- Covers a service stop button on a robot's front, so that idle fingers don't press it. Staff must find it and open it with one finger.
- Datum: middle of the hinge line; x across, y outward to the front, z up.
- Hinge: two fixed 3 mm pins, in slots of the pocket from x = ±16.7 to ±24.5 that reach 4.5 mm below the pins. On each pin, an O-ring of 2 mm cord is to be squeezed to 1.5 mm.
- The pocket's top edge is at z = 6.
- Button: 30 mm head, centred at z = 42.5, reaching out to y = 2.
- The body behind falls back from y = -4 at the pocket to y = -14 at z = 80.
- Opens 95 degrees forward and stays where it is left.
- Finger loads only. Indoors; 300 yearly.

The flap is a hollow cap with hinge bores across it. Moulding would need a side core for 300 pieces a year, so it is printed in PA12 and painted red to be found quickly.

It is 90 mm wide at the hinge and 60 mm at the top. Face, floor and top are 2 mm thick; the sides grow from 1.6 mm at the hinge to 2.4 mm at the top. The slightly crowned face lies at y = 6, so its inside passes 2 mm in front of the button. The back edges follow the body at 0.6 mm. A tab 14 mm wide stands 6 mm above the top edge for the finger.

Two lugs, each 6 mm wide, reach down into the pocket's slots. That leaves 0.3 mm on their inner sides and 1.5 mm outside for the squeezed O-rings, whose friction holds the flap at any angle. The bores are 3.3 mm, so on the fixed pins alone the flap would turn freely.

CAD program (build123d, mm):

```python
"""Stop flap, closed, in its place on the robot: z = 0 is the floor, and the front looks toward -y. The middle of the hinge line is at (0, -252, 435.5)."""

import math
from functools import cache
from build123d import *

SKIN = [
    (70, 276, 318, 318, 2, 4.8, 2, 4.8),
    (101, 274, 315, 315, 2, 4.7, 2, 4.7),
    (125, 271, 310, 310, 2, 4.3, 2, 4.3),
    (172, 265, 292, 292, 2, 3.4, 2, 3.4),
    (230, 260, 270, 270, 2, 2.65, 2, 2.65),
    (290, 256, 258, 258, 2, 2.15, 2, 2.15),
    (330, 254, 254, 254, 2, 2, 2, 2),
    (350, 253, 253, 253, 2, 2, 2, 2),
    (470, 247, 247, 247, 2, 2, 2, 2),
    (480, 246.5, 246, 246.5, 2, 2, 2, 2),
    (535, 242, 234, 241, 2.1, 2.1, 2.05, 2.05),
    (600, 236, 226, 236, 2.2, 2.2, 2.15, 2.15),
    (750, 227, 218, 230, 2.65, 2.65, 2.5, 2.5),
    (900, 225, 214, 230, 4, 4, 3, 3),
    (1100, 225, 213, 234, 5.3, 5.3, 3.3, 3.3),
]
TOWER_LOFT = (425, 1100)
TOWER_Z = 442
FLAP_Y, FLAP_CROWN, FLAP_TOP, FLAP_HALF, FLAP_WALL = -258, 400, 516, (45, 30), 2
FLAP_TAB = (14, 6)
PIVOT_Y = -252
PIVOT_Z = 435.5
PIVOT_D = 3
FLAP_LUG_X = 20
FLAP_LUG_W = 6
FLAP_LUG_D = 7
FLAP_PLAY = 0.3


def sin(angle):
    return math.sin(math.radians(angle))


def cos(angle):
    return math.cos(math.radians(angle))


def skin_row(z):
    """The section at height z, on curves through the rows that never overshoot them."""
    last = len(SKIN) - 2
    k = max(i for i in range(last + 1) if SKIN[i][0] <= z or i == 0)
    rate = lambda i: [(v - u) / (SKIN[i + 1][0] - SKIN[i][0]) for u, v in zip(SKIN[i], SKIN[i + 1])]
    slope = lambda i: [2 * p * q / (p + q) if p * q > 0 else 0 for p, q in zip(rate(max(i - 1, 0)), rate(min(i, last)))]
    h = SKIN[k + 1][0] - SKIN[k][0]
    t = (z - SKIN[k][0]) / h
    return [(1 + 2 * t) * (1 - t) ** 2 * a + t * (1 - t) ** 2 * h * p + t * t * (3 - 2 * t) * b + t * t * (t - 1) * h * q
            for a, b, p, q in zip(SKIN[k], SKIN[k + 1], slope(k), slope(k + 1))][1:]


def outline_point(row, angle, inset=0):
    """The point of a rounded-square outline at that angle from +x, set back square to the outline."""
    half, front, back, *fullness = row
    depth, (p, q) = (back, fullness[2:]) if sin(angle) > 0 else (front, fullness[:2])
    r = half
    for _ in range(12):
        u, v = abs(r * cos(angle) / half) ** p, abs(r * sin(angle) / depth) ** q
        r -= r * (u + v - 1) / (p * u + q * v)
    point = Vector(r * cos(angle), r * sin(angle))
    if inset:
        along = (outline_point(row, angle + 0.1) - outline_point(row, angle - 0.1)).normalized()
        point += Vector(-along.Y, along.X) * inset
    return point


def skin_plane(angle, z, depth=0):
    """The plane that touches the skin there, or lies that deep under it: x level, y upward, z outward."""
    at = lambda a, h: outline_point(skin_row(h), a) + Vector(0, 0, h)
    level = (at(angle + 0.1, z) - at(angle - 0.1, z)).normalized()
    out = level.cross(at(angle, z + 0.5) - at(angle, z - 0.5)).normalized()
    return Plane(at(angle, z) - out * depth, x_dir=level, z_dir=out)


def closed_curve(point, z):
    points = [point(90 + 5 * k) for k in range(72)]
    return Wire([Edge.make_spline([Vector(p.X, p.Y, z) for p in points], periodic=True, parameters=list(range(73)))])


def skin_section(z, depth):
    return closed_curve(lambda a: skin_plane(a, 2 * z - skin_plane(a, z, depth).origin.Z, depth).origin, z)


@cache
def skin(span, depth=0):
    """All that lies deeper than depth under the skin, between two heights."""
    count = round((span[1] - span[0]) / 15)
    return Solid.make_loft([skin_section(span[0] + (span[1] - span[0]) * k / count, depth) for k in range(count + 1)])


def facing(angle, distance=0):
    """The upright plane that looks outward at that angle from +x; its y is the height."""
    return Plane((distance * cos(angle), distance * sin(angle), 0), x_dir=(-sin(angle), cos(angle), 0), z_dir=(cos(angle), sin(angle), 0))


FRONT = facing(-90)
RIGHT = facing(0)


def prism(sketch, plane, start=0, end=400):
    return extrude(plane.offset(start) * sketch, amount=end - start, dir=plane.z_dir, mode=Mode.PRIVATE)


def rounded(size, at=(0, 0), grow=0):
    with BuildSketch() as shape:
        with Locations(at):
            RectangleRounded(size[0] + 2 * grow, size[1] + 2 * grow, size[2] + grow)
    return shape.sketch


def disc(d, at=(0, 0)):
    with BuildSketch() as shape:
        with Locations(at):
            Circle(d / 2)
    return shape.sketch


def crowned(half, y, radius, back):
    """In plan: a bar whose front is an arc through y."""
    end = y + radius - math.sqrt(radius**2 - half**2)
    with BuildSketch() as shape:
        with BuildLine():
            ThreePointArc((-half, end), (0, y), (half, end))
            Polyline((half, end), (half, back), (-half, back), (-half, end))
        make_face()
    return shape.sketch


def tapered(z0, z1, halves, radius, corners, inset=0):
    """The flap's body or, with an inset, its hollow: a trapezium behind a crowned face."""
    with BuildSketch() as shape:
        Polygon((inset - halves[0], z0), (halves[0] - inset, z0), (halves[1] - inset, z1 - inset), (inset - halves[1], z1 - inset), align=None)
        fillet(shape.vertices().group_by(Axis.Y)[corners], radius - inset)
    with BuildPart() as body:
        add(prism(shape.sketch, FRONT, 200))
        add(prism(crowned(80, FLAP_Y + inset, FLAP_CROWN, -200), Plane.XY, z0 - 10, z1 + 10), mode=Mode.INTERSECT)
    return body.part


with BuildPart() as flap:
    add(tapered(TOWER_Z, FLAP_TOP, FLAP_HALF, 12, -1))
    fillet([e for e in flap.faces().sort_by(Axis.Y)[0].edges() if e.center().Z > TOWER_Z + 1], 3)
    add(tapered(TOWER_Z + FLAP_WALL, FLAP_TOP, FLAP_HALF, 12, -1, FLAP_WALL), mode=Mode.SUBTRACT)
    add(skin(TOWER_LOFT, -0.6), mode=Mode.SUBTRACT)
    add(prism(rounded((FLAP_TAB[0], 2 * FLAP_TAB[1], 4), (0, FLAP_TOP)), FRONT, -FLAP_Y - 6, -FLAP_Y - 2))
    for x in (-FLAP_LUG_X, FLAP_LUG_X):
        with BuildSketch(Plane.YZ.offset(x)):
            with Locations((PIVOT_Y, (PIVOT_Z + TOWER_Z) / 2 - 1)):
                SlotCenterToCenter(TOWER_Z - PIVOT_Z - 2, FLAP_LUG_D, rotation=90)
        extrude(amount=FLAP_LUG_W / 2, both=True)
    add(prism(disc(PIVOT_D + FLAP_PLAY, (PIVOT_Y, PIVOT_Z)), RIGHT, -100, 100), mode=Mode.SUBTRACT)

result = flap.part
```
